We need the swivelling fork for the front caster of a floor robot. Measure from the floor under the swivel axis, with y trailing.

- Stem: steel, 5 mm, from z 24.5 upward, with a 4.2 mm groove from z 27 to 28.5 and an 8 mm collar whose underside is at z 31. The fork must hold it for good.
- Roller: 22 mm in diameter and 22 wide, centred at y 7.5, z 11, on a 3 x 32 mm steel pin, grooved at one end, that the fork grips.
- Socket in the body: 45 mm across, roof at z 33. The fork turns endlessly in it.

The caster carries 8 N in steady running and 40 N when the nose drops off a sill. Sills reach it from the front up to z 16, as the body ahead lifts the nose first, and hair lies everywhere. 300,000 a year.

Hair and sills shape this fork more than load does. Two open cheeks would collect hair, so I make a bowl with closed sides, 42 mm across at its rim, which leaves 1.5 mm to the socket all round. Its underside is at z 4.8. The front is cut at 42 degrees, from about z 16 at the bowl's front downward, so a sill pushes the nose up.

PC-ABS is injection-moulded round the stem. It flows into the groove, which stops the stem from pulling out, and a 9 mm boss rises to the collar, which carries the weight: 40 N on about 30 mm² is 1.3 MPa.

The roller's slot leaves about 0.5 mm on each side. The bowl has 1.8 mm walls but stays solid where the pin sits. Each end of the pin has about 4.4 mm of seat, so 20 N gives 20 / (3 × 4.4) = 1.5 MPa. The weakest place is the 1.8 mm roof over the roller, which takes the stem's bending; it needs a drop test.

The model, in OpenSCAD:

```openscad
// Caster fork.

$fn = 96;

WALL = 1.8;
DRAFT = 0.6;
COVE = WALL / 2;  // the radius of inside corners between walls
PIN_FIT = 0.994;  // a moulded hole over its steel pin; the fit only locates the pin, and its grooved end holds it
FORK_R = 21;
TRAIL = 7.5;
CASTER_R = 11;
CASTER_W = 22;
FORK_Z = 24.5;
STEM_Z = 31;
FORK_RAMP_Z = 16.5;
FORK_RAMP = 42;
STEM_GROOVE = [4.2, FORK_Z + 2.5, FORK_Z + 4];  // an anchor in the fork

half = CASTER_W / 2 + 0.4;
front = TRAIL - CASTER_R - 0.8;
eps = 0.01;

// The centre of the circle through three points.
function centre(a, b, c) =
    let (u = b - a, v = c - a, d = 2 * (u.x * v.y - u.y * v.x))
    a + [v.y * (u * u) - u.y * (v * v), u.x * (v * v) - v.x * (u * u)] / d;

// Points on the arc from a through b to c.
function arc(a, b, c, n = 32) =
    let (
        m = centre(a, b, c),
        r = norm(a - m),
        from = atan2(a.y - m.y, a.x - m.x),
        to = atan2(c.y - m.y, c.x - m.x)
    )
    [for (i = [0:n]) let (t = from + (to - from) * i / n) m + r * [cos(t), sin(t)]];

// A block from level z0 up to z1. Its sides close in by the draft on the way.
module block(x0, x1, y0, y1, z0, z1) {
    w = x1 - x0;
    d = y1 - y0;
    closing = 2 * (z1 - z0) * tan(DRAFT);
    translate([(x0 + x1) / 2, (y0 + y1) / 2, z0])
        linear_extrude(z1 - z0, scale = [(w - closing) / w, (d - closing) / d])
            square([w, d], center = true);
}

module fork_bowl(less = 0, over = 0) {
    side = arc([13 - less / 2, 4.8 + less], [18.6 - less, 11 + less / 3], [FORK_R - 0.3 - less, 19]);
    ramp = [for (y = [-FORK_R - 2, 0])
        [y, FORK_RAMP_Z + less / cos(FORK_RAMP) - (y + FORK_R) * tan(FORK_RAMP)]];
    difference() {
        rotate_extrude($fn = 192)
            polygon(concat(side, [
                [FORK_R - less, FORK_Z],
                [FORK_R - less, FORK_Z + over],
                [0, FORK_Z + over],
                [0, 4.8 + less]
            ]));
        // its front slopes, to ride up a sill
        rotate([90, 0, 90])
            translate([0, 0, -30])
                linear_extrude(60)
                    polygon([ramp[0], [-FORK_R - 2, ramp[1].y], ramp[1]]);
    }
}

module hollow() {
    difference() {
        fork_bowl(WALL, eps);
        block(-half - 2.1, half + 2.1, front - 2.1, 30, 4, FORK_Z + 1);
        block(-30, 30, -1, 30, 4, CASTER_R + 3);
    }
}

// Room for the caster, with coved corners and drafted sides.
module slot() {
    hull()
        for (z = [4, FORK_Z - WALL - COVE]) {
            inset = (z - 4) * tan(DRAFT) + COVE / cos(DRAFT);
            for (x = [-1, 1], y = [front + inset, 30 - inset])
                translate([x * (half + 0.2 - inset), y, z])
                    sphere(COVE);
        }
}

module stem_socket() {
    groove_r = STEM_GROOVE[0] / 2;
    rotate_extrude()
        polygon([
            [0, FORK_Z],
            [2.1, FORK_Z],
            [2.5, FORK_Z + 0.4],
            [2.5, STEM_GROOVE[1]],
            [groove_r, STEM_GROOVE[1]],
            [groove_r, STEM_GROOVE[2]],
            [2.5, STEM_GROOVE[2]],
            [2.5, STEM_Z + eps],
            [0, STEM_Z + eps]
        ]);
}

module caster_fork() {
    difference() {
        union() {
            difference() {
                fork_bowl();
                hollow();
                slot();
            }
            translate([0, 0, FORK_Z - eps])
                cylinder(h = STEM_Z - FORK_Z + eps, r1 = 9 / 2, r2 = 9 / 2 - (STEM_Z - FORK_Z) * tan(DRAFT));
        }
        stem_socket();
        translate([0, TRAIL, CASTER_R])
            rotate([0, 90, 0])
                cylinder(h = 2 * FORK_R, d = 3 * PIN_FIT, center = true);
    }
}

caster_fork();
```
